Wheel centre for a small indoor robot car; a rubber tyre goes round it. Datum: the wheel's middle plane, z outboard.

- Shaft: acetal, 5.4 mm, ending at z = -7.9. Two flats 3.5 mm apart run back from the end to z = -14.9; behind them it is round and widens by its draft to 5.46 mm at the gearbox.
- The gearbox face is at z = -17.9. A steel edge stands 5 mm from the axis, out to z = -15.9.
- Tyre: 25 mm wide, 64 mm outside. Its two beads, 46.4 mm in bore when free, lie at 8.2 to 11.1 mm either side of the middle and must not creep sideways.
- Loads: 4 N of weight, 3 N sideways at the floor, 0.1 N m from the shaft.
- A person must be able to push the wheel on and pull it off, yet it may not fall off in use.
- The outboard face is in full view.
- 120,000 a year.

The socket must hold its size under a steady pinch and the spokes must be stiff, so the rim is moulded in glass-filled nylon.

The tyre's beads sit on 48 mm seats, which stretch them by 3%. Each seat lies between a 50 mm lip and a 50 mm rib, so the bead can't move either way. Two mould slides form these grooves.

The 8.4 mm hub reaches back to 0.6 mm from the gearbox and passes the steel edge with 0.8 mm to spare. Its mouth fits closely over the round part of the shaft, so the highest bending falls there and not on the thinner flats. Further in, the socket is 0.1 mm loose on the flats, and four small ribs pinch them by 0.1 mm. The shaft's acetal is softer than the ribs and gives a little, so hand force should be enough over the moulding scatter; the range needs a test.

Five spokes join hub and barrel. Their backs are cored to about 1.5 mm walls against sink marks in the visible face, and five ribs, 1 mm thick at the back and 1.4 mm at the spokes, brace the hub.

CAD program (CadQuery, mm):

```python
"""Rim."""

from math import cos, degrees, hypot, radians, sin, tan
import cadquery as cq

TYRE_W = 25
TRACK = 117
SHAFT_D, SHAFT_FLATS = 5.4, 3.5  # TT gearmotor shaft
SHAFT_OUT = 10
FLAT_L = 7
SHAFT_CHAMFER = 0.3
DRAFT = 0.6
BOX_FACE_Y = 40.6  # the gearbox's face, from the car's centre line
RIM_D, LIP_BORE, LIP_T = 50, 45.4, 1.3
SEAT_D, BARREL_BORE = 48, 44
BEAD_Z, BEAD_RIB_W = 8.2, 1.2
LEDGE_D, LEDGE_Z, SPOKE_BACK = 41, 8.6, 6.5
SPOKES, SPOKE_TIP_W, SPOKE_TIP_R, SPOKE_ROOT_R = 5, 5.6, 21.6, 10.2
SPOKE_FILLET, SPOKE_CORNER_R, SPOKE_EDGE_R, SPOKE_WALL = 3, 1.3, 0.7, 1.5
STAR_Z, SPOKE_TIP_Z = 11.7, 10.4
DISH_D, DISH_Z, CAP_D, CAP_Z = 17, 8.6, 9, 11
PIP_D, PIP_PCD, PIP_H = 1.5, 12.6, 1.5
HUB_D, HUB_RIB_T, HUB_GAP, SOCKET_L = 8.4, 1, 0.6, FLAT_L + 0.5
HUB_SLIDE, HUB_PLAY = 0.02, 0.1  # the socket's play on the shaft's round sides and on its flats
CRUSH, CRUSH_RIB_D, CRUSH_RIB_L, CRUSH_RIB_PITCH = 0.1, 0.8, 4, 2.2  # four ribs grip the flats; a hand pushes the wheel on and off
SOCKET_STEP = 0.2  # the core steps in past the shaft's end
HUB_END, SOCKET_Z = (BOX_FACE_Y + out - TRACK / 2 for out in (HUB_GAP, SHAFT_OUT - FLAT_L))
HUB_MOUTH_D = SHAFT_D + 0.04  # over the shaft's round shank, which so takes the wheel's bending moment


def polar(r, angle):
    return r * cos(radians(angle)), r * sin(radians(angle))


def near(points, within=0.01):
    return lambda v: any(hypot(v.X - x, v.Y - y) < within for x, y in points)


def around(body):
    """One copy of the body for each spoke."""
    return cq.Workplane().polarArray(0, 0, 360, SPOKES).eachpoint(lambda loc: body.val().moved(loc))


def cone(r0, r1, z0, z1, x=0):
    return cq.Workplane(obj=cq.Solid.makeCone(r0, r1, z1 - z0, cq.Vector(x, 0, z0)))


def two_flats(z, d, flats):
    x, y = hypot(d / 2, 0) * cos(0), flats / 2
    x = (x**2 - y**2) ** 0.5
    return (
        cq.Workplane(origin=(0, 0, z))
        .moveTo(x, -y)
        .threePointArc((d / 2, 0), (x, y))
        .lineTo(-x, y)
        .threePointArc((-d / 2, 0), (-x, -y))
        .close()
    )


def cored_hole(d, z0, z1):
    """A hole along Z that is d across at z1 and widens toward z0 by the draft."""
    return cone(d / 2 + (z1 - z0) * tan(radians(DRAFT)), d / 2, z0, z1)


def star():
    """Plan of the five spokes; the first points along +X."""
    corners, half = [], degrees(SPOKE_TIP_W / 2 / SPOKE_TIP_R)
    for k in range(SPOKES):
        at = k * 360 / SPOKES
        corners += [polar(SPOKE_TIP_R, at - half), polar(SPOKE_TIP_R, at + half), polar(SPOKE_ROOT_R, at + 180 / SPOKES)]
    return (
        cq.Sketch()
        .polygon(corners + corners[:1])
        .vertices()
        .filter(near(corners[2::3]))
        .fillet(SPOKE_FILLET)
        .reset()
        .vertices()
        .filter(near(corners[0::3] + corners[1::3]))
        .fillet(SPOKE_CORNER_R)
        .reset()
    )


def spoke_dome(drop):
    """All that lies under the spokes' face, lowered by drop."""
    edge, crest = (SEAT_D / 2, SPOKE_TIP_Z - drop), (DISH_D / 2 - 1, STAR_Z - drop)
    return (
        cq.Workplane("XZ")
        .lineTo(0, crest[1])
        .lineTo(*crest)
        .tangentArcPoint(edge, relative=False)
        .lineTo(edge[0], 0)
        .close()
        .revolve(360, (0, 0, 0), (0, 1, 0))
        .rotate((0, 0, 0), (0, 0, 1), 180 / SPOKES)
    )


face, lip, seat, bore = TYRE_W / 2, RIM_D / 2, SEAT_D / 2, BARREL_BORE / 2
rib = BEAD_Z - BEAD_RIB_W
outside = [(seat, rib - 0.3), (lip, rib), (lip, BEAD_Z - 0.2), (seat, BEAD_Z), (seat, face - LIP_T - 0.1), (lip, face - LIP_T), (lip, face)]
inside = [(LIP_BORE / 2, face), (LIP_BORE / 2 - 0.3, LEDGE_Z + 0.4), (LEDGE_D / 2 + 0.1, LEDGE_Z), (LEDGE_D / 2, SPOKE_BACK),
          (bore - 0.1, SPOKE_BACK), (bore + 0.2, -face)]

spokes = (
    cq.Workplane(origin=(0, 0, SPOKE_BACK))
    .placeSketch(star())
    .extrude(face - SPOKE_BACK, taper=2)
    .intersect(spoke_dome(0))
)
spokes = (
    spokes.edges()
    .filter(lambda e: all(p.z > LEDGE_Z and hypot(p.x, p.y) > SPOKE_ROOT_R for p in (e.startPoint(), e.endPoint())))
    .fillet(SPOKE_EDGE_R)
)

# the back of each spoke is cored
root = (DISH_D / 2 + 1, polar(SPOKE_ROOT_R, 180 / SPOKES)[1] - SPOKE_WALL - 0.3)
tip = (SPOKE_TIP_R - SPOKE_WALL - 0.4, SPOKE_TIP_W / 2 - SPOKE_WALL + 0.4)
hollow = (
    cq.Workplane(origin=(0, 0, SPOKE_BACK))
    .polyline([(root[0], -root[1]), (tip[0], -tip[1]), tip, root])
    .close()
    .extrude(STAR_Z - SPOKE_BACK, taper=2)
    .intersect(spoke_dome(SPOKE_WALL))
)

rib_top, rib_end = DISH_D / 2 - 1, HUB_D / 2 + 0.6
hub_rib = (
    cq.Workplane(origin=(0, 0, SPOKE_BACK))
    .moveTo(rib_top / 2, 0)
    .rect(rib_top, HUB_RIB_T + 0.4)
    .workplane(offset=-face - SPOKE_BACK)
    .moveTo(rib_end / 2, 0)
    .rect(rib_end, HUB_RIB_T)
    .loft()
)

socket = two_flats(SOCKET_Z, SHAFT_D + HUB_SLIDE, SHAFT_FLATS + HUB_PLAY).extrude(SOCKET_L)
bore_above = two_flats(SOCKET_Z + SOCKET_L, SHAFT_D - SOCKET_STEP, SHAFT_FLATS - 2 * SOCKET_STEP).extrude(
    CAP_Z - SPOKE_WALL - SOCKET_Z - SOCKET_L, taper=DRAFT
)
crush_ribs = (
    cq.Workplane(origin=(0, 0, SOCKET_Z + SOCKET_L))
    .rarray(CRUSH_RIB_PITCH, SHAFT_FLATS - CRUSH + CRUSH_RIB_D, 2, 2)
    .circle(CRUSH_RIB_D / 2)
    .extrude(-CRUSH_RIB_L)
    .faces("<Z")
    .edges()
    .chamfer(0.2)
)

profile = [(r, -z) for r, z in outside[::-1]] + outside + inside
section = (
    cq.Sketch()
    .polygon(profile + profile[:1])
    .vertices()
    .filter(near([inside[0], inside[2], inside[-1], outside[-1]]))
    .fillet(0.5)
    .reset()
)
cap = cone(CAP_D / 2 + 0.15, CAP_D / 2, DISH_Z, CAP_Z).faces(">Z").edges().fillet(0.6)
rim = (
    cq.Workplane("XZ")
    .placeSketch(section)
    .revolve(360, (0, 0, 0), (0, 1, 0))
    .union(spokes)
    .cut(around(hollow))
    .cut(cone(DISH_D / 2 - 0.7, DISH_D / 2 + 0.2, DISH_Z, face))
    .union(cap)
    .union(around(cone(PIP_D / 2, PIP_D / 2 - 0.15, DISH_Z, DISH_Z + PIP_H, x=PIP_PCD / 2)))
    .union(cone(HUB_D / 2, HUB_D / 2 + 0.25, HUB_END, SPOKE_BACK))
    .union(around(hub_rib))
)
# two-flat socket for the TT shaft, cored on up to the cap
rim = rim.cut(cored_hole(HUB_MOUTH_D, HUB_END, SOCKET_Z)).cut(socket).cut(bore_above)
rim = rim.faces("<Z").edges(cq.selectors.RadiusNthSelector(0)).chamfer(SHAFT_CHAMFER)
rim = rim.union(crush_ribs)

result = rim
```
